Where a farm drone's leg meets its skid, a joint has to hand the landing force from one tube to the other. The skid is a level tube, 15.875 mm in diameter, that runs fore and aft through the joint and is bonded there; its axis is 10 mm above the ground. The leg is a tube with a 14.075 mm bore and a 15.875 outside. It leans 19° from upright, square to the skid, and its end face stands 13 mm from the skid's axis. An M3 bolt crosses it fore and aft, 39 mm from that axis.

In the worst landing the ground pushes with 370 N upward and 111 N outward. Mud and water are normal. Each drone has four such joints, which makes 600 a year.

The joint is a slim tee, milled from 6061-T6 bar in three set-ups and anodised. One piece then holds both tubes square to each other without a weld.

Round the skid, a 16 mm bore leaves a thin gap for adhesive, and the outside is a 20 mm round with 2 mm of wall. Its radius of 10 just reaches the ground. The body is 16 mm long along the skid.

Toward the leg, the body ends in a flat shoulder 13 mm from the skid's axis, and the tube's end face bears on it, so the bolt doesn't carry the landing. A 13.8 mm spigot, 36 long, plugs the leg. At its root the ground's push makes 370 × 0.0042 + 111 × 0.0223 = 4 N m. With an 8 mm core bored out to save mass, the section is 229 mm³, and the stress only 18 MPa. A chamfer leads the spigot in.

CAD program (CadQuery, mm):

```python
"""Foot. A slim tee: the skid passes along y, and the spigot plugs the leg."""

import cadquery as cq

M3_CLEAR = 3.4
FOOT_D, FOOT_W, FOOT_SHOULDER, FOOT_SPIGOT_D, FOOT_SPIGOT, FOOT_BOLT, FOOT_CORE = 20, 16, 13, 13.8, 36, 39, 8
SKID_SEAT = 16

spigot = (
    cq.Workplane("XY", origin=(0, 0, FOOT_SHOULDER))
    .circle(FOOT_SPIGOT_D / 2)
    .extrude(FOOT_SPIGOT)
    .faces(">Z")
    .chamfer(0.5)
)
bolt = (
    cq.Workplane("XZ", origin=(0, 0, FOOT_BOLT))
    .circle(M3_CLEAR / 2)
    .extrude(FOOT_W / 2, both=True)
)

foot = (
    cq.Workplane("XZ")
    .circle(SKID_SEAT / 2)
    .moveTo(-FOOT_D / 2, FOOT_SHOULDER)
    .lineTo(-FOOT_D / 2, 0)
    .threePointArc((0, -FOOT_D / 2), (FOOT_D / 2, 0))
    .lineTo(FOOT_D / 2, FOOT_SHOULDER)
    .close()
    .extrude(FOOT_W / 2, both=True)
    .faces("<Y or >Y")
    .edges(cq.selectors.RadiusNthSelector(0))
    .chamfer(0.3)
    .union(spigot)
    .cut(bolt)
    .faces(">Z")
    .workplane(origin=(0, 0, 0))
    .hole(FOOT_CORE, FOOT_SHOULDER + FOOT_SPIGOT)
)

result = foot
```
